When a cylinder overruns its lower limit, something soft must stop the piston. Design that piece; 600 are needed a year.

It sits in a recess Ø43 × 9 deep in an aluminium end piece and must stay there without glue. Take the recess floor as datum. The piston's working stroke ends 31 mm above it, and a further 5 mm must stay free for a normal limit-switch stop. The piston's flat end must never come nearer than 14 mm. A Ø20 screw turns in the middle, with a Ø22 collar standing 2 mm above the recess floor. Above the recess, the surrounding bore is Ø50.

The worst overrun arrives at 250 mm/s and brings 88 J. It is rare. The inside is dry, with traces of grease, at 10 to 35 °C.

A ring of polyurethane, 55 Shore D, takes the energy in a short height. It is 41 mm outside, 29 mm inside and 26 mm high, which leaves the 5 mm free.

Its area is π/4 × (41² − 29²) = 660 mm². With a modulus of about 70 MPa and a 40 % squeeze, it pushes with 18.5 kN over 10.4 mm and takes half their product, 96 J. That covers the 88 J. The piston then stands 15.6 mm above the recess floor, outside the 14 mm limit.

Squeezed, the ring fills about 17,500 of the 21,000 mm³ between screw, collar, recess and bore, so the rubber still has somewhere to go.

A foot 2 mm high and 43.3 mm in diameter is pressed into the 43 mm recess and holds the ring by its grip. At 600 a year, turning avoids a mould.

The model, in CadQuery:

```python
"""Buffer."""

import cadquery as cq

LEAD_IN = 0.5
BUFFER_OD = 41
BUFFER_ID = 29
BUFFER_T = 26
BUFFER_SEAT_D = 43
BUFFER_FOOT = 2
BUFFER_GRIP = 0.3

BUFFER_FOOT_D = BUFFER_SEAT_D + BUFFER_GRIP

result = (
    cq.Workplane("XY")
    .circle(BUFFER_FOOT_D / 2)
    .extrude(BUFFER_FOOT)
    .faces("<Z")
    .edges()
    .chamfer(LEAD_IN)
    .union(cq.Workplane("XY").circle(BUFFER_OD / 2).extrude(BUFFER_T))
    .cut(cq.Workplane("XY").circle(BUFFER_ID / 2).extrude(BUFFER_T))
)
```
